Eight M12 steel rods, all earthed, draw the upper and lower clamps of a transformer core together and press the coils between them. Each runs close past a 10 kV winding and needs an insulating cover over its free length.

The clamp flanges are 626 mm apart at assembly. After the coils have been dried, the rods are tightened again and the flanges may come up to 3 mm closer; the cover must not take any of that load. At the tightest place the coil's paper wrap is 19.7 mm from the rod's axis, and the winding itself 20.8 mm. Oil has to keep filling the space between.

The winding is tested at 28 kV to earth for a minute and with a 75 kV impulse. All this stands in mineral oil, at up to about 100 °C, for the transformer's life. Yearly need: 4,000.

From winding to bare rod there are 20.8 - 6 = 14.8 mm, which at 28 kV means 1.9 kV/mm on average. The field is strongest at the rod, with its small radius and sharp thread, so that is where solid insulation helps most.

I use a tube of kraft paper, wound on a mandrel and cured. Paper soaks up oil and works well in it. The bore is 12.1, a close fit on the M12 rod, and the outside is 18. That gives a wall of just under 3 mm and still leaves 10.7 mm of oil to the coil's wrap. Both test voltages remain to be proven.

The length is 623 mm, 3 short of the gap. A tube of full length would become a strut when the rods are tightened after drying, and would take pressure off the coils. The 3 mm of rod left bare lie right at the flange, which is earthed as well.

CAD program (CadQuery, mm):

```python
"""Tie sleeve."""

import cadquery as cq

TROUGH_Z = 66
TROUGH_T = 4
FLOOR_Z = TROUGH_Z + TROUGH_T
WINDOW_H = 560
PACKETS = ((170, 47), (160, 64), (150, 72), (120, 85), (80, 92))  # strip width, half the stack
CORE_W = PACKETS[0][0]
FOOT_T = 12
LINER_T = 3
FOOT_Z = FLOOR_Z + 5  # the core's feet stay 5 clear of the tank's floor
LOWER_YOKE_Z = FOOT_Z + FOOT_T + LINER_T + CORE_W / 2
LIMB_L = WINDOW_H + CORE_W
UPPER_YOKE_Z = LOWER_YOKE_Z + LIMB_L
CLAMP_H = 140
FRAME_Z, FRAME_TOP = FOOT_Z + FOOT_T, UPPER_YOKE_Z + CORE_W / 2 + LINER_T
CLAMP_GAP, TAKE_UP = FRAME_TOP - FRAME_Z - 2 * CLAMP_H, 3  # the sleeves are short, so that the tie rods still press the coils once these are dried
TIE_SLEEVE = (18, 12.1, CLAMP_GAP - TAKE_UP)


def ring(outside, bore, thickness):
    return cq.Workplane("XY").circle(outside / 2).circle(bore / 2).extrude(thickness)


result = ring(*TIE_SLEEVE)
```
